Two angular contact bearings carry a ball screw in an aluminium bracket. This part holds them in, and a runaway carriage stops against it.

From the bracket's face and the screw's axis:
- The seat is 22 mm in diameter and 14 mm deep. The bearings fill 12 mm of it, but a pair may be up to 0.5 mm under width and must still be clamped.
- Only the outer rings may be touched; they begin at 18.4 mm diameter. The 12 mm screw turns through the middle.
- The bracket's face may be tapped 8 mm deep around the seat.
- In front lies a channel 42 mm wide, with its floor 14 mm below the axis. The part may stand out up to 4 mm.
- Two rubber buffers, 4.5 mm across, strike it 12.5 mm to either side and 3 mm below the axis.
- Load: 1,070 N of thrust on the bearings, and 2,400 N from the buffers in a crash.

Needed: 10,000 a year.

A round spigot in a round seat suggests a turned part, and C45 steel takes the buffers' blows without denting.

The spigot is 2 mm long and fills what the bearings leave of the seat. Its flange stays 0.7 mm off the bracket, so a pair that is 0.5 mm narrow is still clamped with 0.2 mm to spare. The spigot's end is bored to 19 mm and so presses on the outer rings alone. Further out the bore narrows to 13 mm, 0.5 mm clear of the screw all round.

The flange is 40 mm across, which puts metal behind both buffers and leaves 1 mm to each channel wall. Two flats, 27 mm apart, clear the floor by 0.5 mm. Its face stands 3.5 mm out.

Four countersunk M3 screws hold it, with 1,070 / 4 = 268 N on each. Their heads lie flush, so nothing stands in the carriage's way.

The part in CadQuery (millimetres):

```python
"""Bearing retainer. Clamps the outer rings from the channel's side, and stops the carriage"""

import cadquery as cq

SIDES = (-1, 1)
LEAD_IN = 0.3
END_CLEAR = 3.4
FIXED_D = 22
LIP_D = 19
RETAINER_D, RETAINER_AF, RETAINER_T, SPIGOT_L, SPIGOT_PLAY = 40, 27, 3.5, 2, 0.05
RETAINER_BORE = 13
RETAINER_GAP = 0.7  # under the flange: the spigot still clamps a matched pair that is 0.5 under its width
RETAINER_SINK = 6.8
RETAINER_HOLES = [(s * 11.5, t * 8.5) for s in SIDES for t in SIDES]

spigot, rim = (FIXED_D - SPIGOT_PLAY) / 2, RETAINER_D / 2
result = (
    cq.Workplane("XZ")
    .polyline([(LIP_D / 2, -SPIGOT_L), (spigot - LEAD_IN, -SPIGOT_L), (spigot, LEAD_IN - SPIGOT_L),
               (spigot, RETAINER_GAP), (rim, RETAINER_GAP), (rim, RETAINER_T), (RETAINER_BORE / 2, RETAINER_T),
               (RETAINER_BORE / 2, 0), (LIP_D / 2, 0)])
    .close()
    .revolve(360, (0, 0, 0), (0, 1, 0))
    .intersect(cq.Workplane("XY").box(RETAINER_D + 1, RETAINER_AF, 4 * RETAINER_T))
    .faces(">Z").workplane(origin=(0, 0, RETAINER_T))
    .pushPoints(RETAINER_HOLES)
    .cskHole(END_CLEAR, RETAINER_SINK, 90)
)
```
